A V-shaped hoe blade has two wings of 4 mm plate that start 16 mm apart over their outer faces at the tip and flare back by 15° each, for 290 mm. They're joined only at the nose, and this part must keep their rear ends from closing or spreading. Measured from the tip, the hoe's shank fills the middle to 164 mm back at the height of this part, 114 mm above the tip. The blade runs up to 68 mm deep, and a stone may press one wing with 1.5 kN before the hoe trips. Robots built in a year take 250.

The farther back the tie sits, the better it holds the wings. I place it 230 mm behind the tip, 56 mm clear of the shank and still 50 mm inside the wings' ends for the weld. There the wings' inner faces are 2 × (8 + 230 × tan 15° − 4 / cos 15°) = 131 mm apart, and that is its length on the centreline.

Along its length even a 12 mm round bar in S355 would have strength to spare: 1.5 kN on 113 mm² is 13 MPa. Bending sets the size. A stone presses the wing at its cutting edge, 104 mm below the bar, and 1.5 kN × 104 mm = 156 Nm would put up to 920 MPa on the end of a 12 mm bar, where S355 yields at 355. So the bar is 20 mm thick and welded all round: 156 Nm on 785 mm³ is 199 MPa. Round stock also sheds weeds better than a flat with edges. At the greatest depth the 20 mm bar's underside is still 36 mm above the soil, so clods pass beneath it.

Both ends are sawn at 15°, in opposite directions, to lie flat on the wings. The bar then needs no fitting before it is welded.

CAD program (CadQuery, mm):

```python
"""Spreader, drawn along x about its own middle, with +y toward the blade's rear.

TIP_X and SPREADER_AT are places on the robot: x runs to the rear, z up from the ground.
"""

from math import cos, radians, tan
import cadquery as cq

TIP_X = -300
BLADE_T = 4
FLARE = 15
TIP_W = 16
SPREADER_AT = (-70, 196)


def cosd(a):
    return cos(radians(a))


def tand(a):
    return tan(radians(a))


def round_section(diameter):
    return cq.Workplane("YZ").circle(diameter / 2)


def saw(section, half, mitre, reach=20):
    """A length of stock along x, half to each side. A mitre leans both cuts outward toward +y."""
    lean = reach * tand(mitre)
    outline = [
        (-half + lean, -reach),
        (half - lean, -reach),
        (half + lean, reach),
        (-half - lean, reach),
    ]
    keep = cq.Workplane("XY").polyline(outline).close().extrude(reach, both=True)
    return section.extrude(half + lean + 50, both=True).intersect(keep)


half = TIP_W / 2 + (SPREADER_AT[0] - TIP_X) * tand(FLARE) - BLADE_T / cosd(FLARE)
spreader = saw(round_section(20), half, FLARE)  # thick enough for a stone at a wing's edge; welded all round

result = spreader
```
